Two of these members, 200 a year in all, hold up the middle of a cart's deck between aluminium side rails whose inner faces are 647.8 mm apart. With the deck's underside as datum, a support bar 25.4 mm wide for the control box hangs from one of them at 76.2 mm down, and the rails reach 82.55 mm down; the whole payload of 2.2 kN may stand on a single member at mid-span, and the frame is painted after assembly.

The member has to span 647.8 mm and reach from the deck to the support bar, so its height is 76.2 mm. I take 6061-T6 box section 25.4 mm wide, the width of the bar below, with 3 mm walls. It is sawn square and welded between the rails.

Treated as simply supported, the worst load gives 2,200 N x 648/4 = 356 N m. The section modulus, less the rounded corners, is 9,400 mm³, so the stress is 38 MPa, against 115 MPa for 6061 beside a weld. The welded ends relieve mid-span further.

Both ends are closed by the rails. A 5 mm hole in one side wall lets hot air out while the last weld is closed; otherwise it would blow through the molten metal. The hole is in the side, so the top stays whole under the deck. One section and length serve both positions.

The part in FreeCAD (millimetres):

```python
"""Cross member: x runs along it and z up; the origin is its middle, 38.1 below the deck's underside."""

import FreeCAD as App
import Part
from FreeCAD import Vector

WIDTH = 730
WALL, TUBE_R, VENT = 3, 4, 5
RAIL_INSET = 3
RAIL_W = 38.1
BEAM_H = 76.2
CROSS_W = 25.4
RAIL_X = WIDTH / 2 - RAIL_INSET
SPAN = 2 * (RAIL_X - RAIL_W)


def rounded_bar(w, h, r):
    """A bar along x, centred on the origin, with its long edges rounded."""
    bar = Part.makeBox(SPAN, w, h, Vector(-SPAN / 2, -w / 2, -h / 2))
    long_edges = [e for e in bar.Edges if abs(e.Length - SPAN) < 1e-6]
    return bar.makeFillet(r, long_edges)


def box_tube(w, h, r=TUBE_R, wall=WALL):
    outer = rounded_bar(w, h, r)
    inner = rounded_bar(w - 2 * wall, h - 2 * wall, r - wall)
    return outer.cut(inner)


member = box_tube(CROSS_W, BEAM_H)
vent = Part.makeCylinder(VENT / 2, 2 * WALL, Vector(0, CROSS_W / 2, 0), Vector(0, -1, 0))
member = member.cut(vent)

result = member
Part.show(result)
```
